Inside a toy robot's torso, one part houses the lithium cell, which is changed from below, and carries the main board above it. 100,000 a year.

Datum: floor under the robot's middle; x sideways, y rearward, z up, in mm.

- Cell 20 x 27 x 8, underside at z 17.2, held without rattle by a 16 x 8 x 3 foam pad. Its plug needs finger room behind.
- Board: 1.2 thick, underside z 32, 2 x 6 tapping screws at (5, −15) and (0, 7). A socket 8 x 4.5 hangs to z 24 at (0, 13).
- Torso bosses along y at x ±18, z 22: 4.1 across at y −19.3, 7.1 at y 12. The thicker ones start at y −18.5, 6.5 across, and come with the torso's back, after the part. Ribs under the thin ones end at y −20.1. Shelves above, x ±10.2 to ±16.7, underside z 27.3. The part slides in from the rear.
- Door below: 27 wide; tongue 10 wide, z 17.3 to 18.5, reaching y 19.6. Its captive screw (2.3 thread, waisted, 10 long, head seat z 17.9) enters at (0, −24.4), joint z 19.1.
- Torso walls: x ±23.8. Floor beside the door: top at z 17 in the middle, rising to 17.2 at y ±19.4.

The cell needs a closed pocket, the board a level seat and the door something to screw into. One ABS moulding, open downward, does all three.

The pocket is 22.4 mm wide and 8.8 high. Two ribs stop the cell after 29 mm, and the 8.6 mm behind them is left for the plug. An opening in the roof there gives finger room and clears the hanging socket by 0.6 mm at its front.

A raised recess holds the foam pad, which the cell squeezes from 3 to 2.1 mm.

Forks at the sides fit under the torso's bosses with 0.13 mm of play, while the shelves hold the roof down. A chamfered roof edge leads it in. A flange 29.6 mm wide stands on the torso's floor beside the door, and the front forks lie between the torso's ribs and the ends of the thicker bosses, with 0.1 mm of play each way. So the bay needs no screws of its own.

The door's screw has a 4.8 mm boss, tied to the front wall by a rib. Its mouth is wide enough for the undone thread to rest in.

CAD program (CadQuery, mm):

```python
"""Cell bay."""

import math
import cadquery as cq

WALL = 1.5
RIB = 1.1
DRAFT = 0.6
PILOT = 1.6
BOSS = 4.1
WELL = 4.3
LEAD_IN = 0.4
CAPTIVE_D = 2.3
CAPTIVE_L = 10
CAPTIVE_THREAD = 4.4
CAPTIVE_HOLE = 1.85
CAPTIVE_BOSS = 4.8
CAPTIVE_FLOOR = 1.2
TORSO_LOW = 15.5
DOOR_W = 27
DOOR_SCREW_Y = -24.4
TORSO_SCREWS_LOW = (18, 22)
TORSO_JOINT = -17.5
FOAM = (16, 8, 3)
FOAM_Y = -5.5
FOAM_TOP = 27.3
BAY_W = 22.4
BAY_Y = 19.4
BAY_TOP = 26
BAY_WALL = 1.3
CELL_ROOM = 29
MAIN_Z = 32
MAIN_SCREWS = [(5, -15), (0, 7)]
CELL_PLUG_Y = 13.6
CELL_SOCKET, CELL_SOCKET_AHEAD, CELL_SOCKET_ROOM = (8, 4.5), 0.55, 0.6  # JST B3B-PH, whose middle lies ahead of its pins, and the room round it
SIDES = (1, -1)


def lean(length, angle=DRAFT):
    return abs(length) * math.tan(math.radians(angle))


def rect(u0, v0, u1, v1, start, end, radius=None, taper=0.0):
    """The rectangle drawn out from start to end; a taper narrows it on the way."""
    sketch = cq.Sketch().rect(abs(u1 - u0), abs(v1 - v0))
    if radius:
        sketch = sketch.vertices().fillet(radius).reset()
    return (
        cq.Workplane("XY", origin=((u0 + u1) / 2, (v0 + v1) / 2, start))
        .placeSketch(sketch)
        .extrude(end - start, taper=taper)
    )


def cone(at, start, d_start, end, d_end):
    return cq.Workplane(
        obj=cq.Solid.makeCone(
            d_start / 2, d_end / 2, abs(end - start), cq.Vector(at[0], at[1], start), cq.Vector(0, 0, end - start)
        )
    )


def post(at, d, tip, root):
    """A boss or core pin of diameter d at its tip, drafted toward its root."""
    return cone(at, tip, d, root, d + 2 * lean(root - tip))


def pilot_hole(at, mouth, bottom):
    """The cored hole for a tapping screw."""
    return cone(at, mouth, PILOT, bottom, PILOT - 2 * lean(bottom - mouth))


def captive_pilot(at, joint):
    """In the boss: the room in which the undone thread lies, and the pilot hole."""
    start, end = joint + CAPTIVE_THREAD, joint - CAPTIVE_FLOOR + CAPTIVE_L + 0.6
    room = (CAPTIVE_D + 0.3) / 2
    return (
        cq.Workplane("XZ", origin=(at[0], at[1], 0))
        .polyline(
            [
                (0, joint),
                (room + lean(start - LEAD_IN - joint), joint),
                (room, start - LEAD_IN),
                (CAPTIVE_HOLE / 2, start),
                (CAPTIVE_HOLE / 2 - lean(end - start), end),
                (0, end),
            ]
        )
        .close()
        .revolve(360, (0, 0, 0), (0, 1, 0))
    )


BAY_FLOOR = TORSO_LOW + WALL + 0.2
BAY_ROOF = BAY_TOP + BAY_WALL
DOOR_SEAT = TORSO_LOW + 2.4  # sinks the screw's head
DOOR_JOINT = DOOR_SEAT + CAPTIVE_FLOOR


def foam_pocket(grow=0.0):
    half_x, half_y = FOAM[0] / 2 + 0.3 + grow, FOAM[1] / 2 + 0.3 + grow
    return rect(-half_x, FOAM_Y - half_y, half_x, FOAM_Y + half_y, BAY_TOP - 0.5, FOAM_TOP + grow, 1 + grow, DRAFT)


def door_tongue_room():
    return rect(-5.3, BAY_Y - 1, 5.3, BAY_Y + 2, BAY_FLOOR, BAY_FLOOR + 2.2)


half, stop, at = BAY_W / 2, -BAY_Y + CELL_ROOM, (0, DOOR_SCREW_Y)
x, z = TORSO_SCREWS_LOW
notch_x, notch_y = (size / 2 + CELL_SOCKET_ROOM for size in CELL_SOCKET)

bay = (
    rect(-half - BAY_WALL, -BAY_Y - BAY_WALL, half + BAY_WALL, BAY_Y + BAY_WALL, BAY_FLOOR, BAY_ROOF, 2, DRAFT)
    .faces(">Z")
    .edges()
    .chamfer(LEAD_IN)
)
bay = bay.union(rect(-DOOR_W / 2 - 1.3, -BAY_Y, DOOR_W / 2 + 1.3, BAY_Y, BAY_FLOOR, BAY_FLOOR + 1, 1))
for s in SIDES:  # forks that lie under the torso's screw bosses
    for y, d in ((TORSO_JOINT - 1.8, BOSS + 0.3), (12, WELL + 2 * RIB + 0.9)):
        bay = bay.union(rect(s * half, y - 0.7, s * (x + 1), y + 0.7, BAY_FLOOR, z - 1, taper=DRAFT))
        bay = bay.cut(cq.Workplane("XZ", origin=(s * x, y, z)).circle(d / 2).extrude(1, both=True))
bay = bay.union(post(at, CAPTIVE_BOSS, DOOR_SEAT + CAPTIVE_L + 1.6, DOOR_JOINT))
bay = bay.union(rect(-0.7, DOOR_SCREW_Y, 0.7, -BAY_Y, DOOR_JOINT, BAY_ROOF - LEAD_IN, taper=DRAFT))
bay = bay.cut(captive_pilot(at, DOOR_JOINT))
bay = bay.union(foam_pocket(BAY_WALL))
bay = bay.cut(rect(-half, -BAY_Y, half, BAY_Y, BAY_FLOOR, BAY_TOP, 0.8, DRAFT)).cut(foam_pocket())
for s in SIDES:
    bay = bay.union(rect(s * (half + 0.5), stop, s * 8, stop + 1.2, BAY_TOP + 0.5, BAY_FLOOR + 2, taper=DRAFT))
for place in MAIN_SCREWS:
    bay = bay.union(post(place, BOSS, MAIN_Z, BAY_TOP + 0.5))
    bay = bay.cut(pilot_hole(place, MAIN_Z, BAY_TOP + 0.6))
bay = bay.cut(rect(1 - half, stop + 1.3, half - 1, BAY_Y - 1, BAY_TOP - 1, BAY_ROOF + 1, 1))  # leaves the cell's plug free for two fingers
bay = bay.cut(
    rect(-notch_x, CELL_PLUG_Y - CELL_SOCKET_AHEAD - notch_y, notch_x, CELL_PLUG_Y, BAY_TOP - 1, BAY_ROOF + 1, 0.5)
)  # clears its socket
bay = bay.cut(door_tongue_room())

result = bay
```
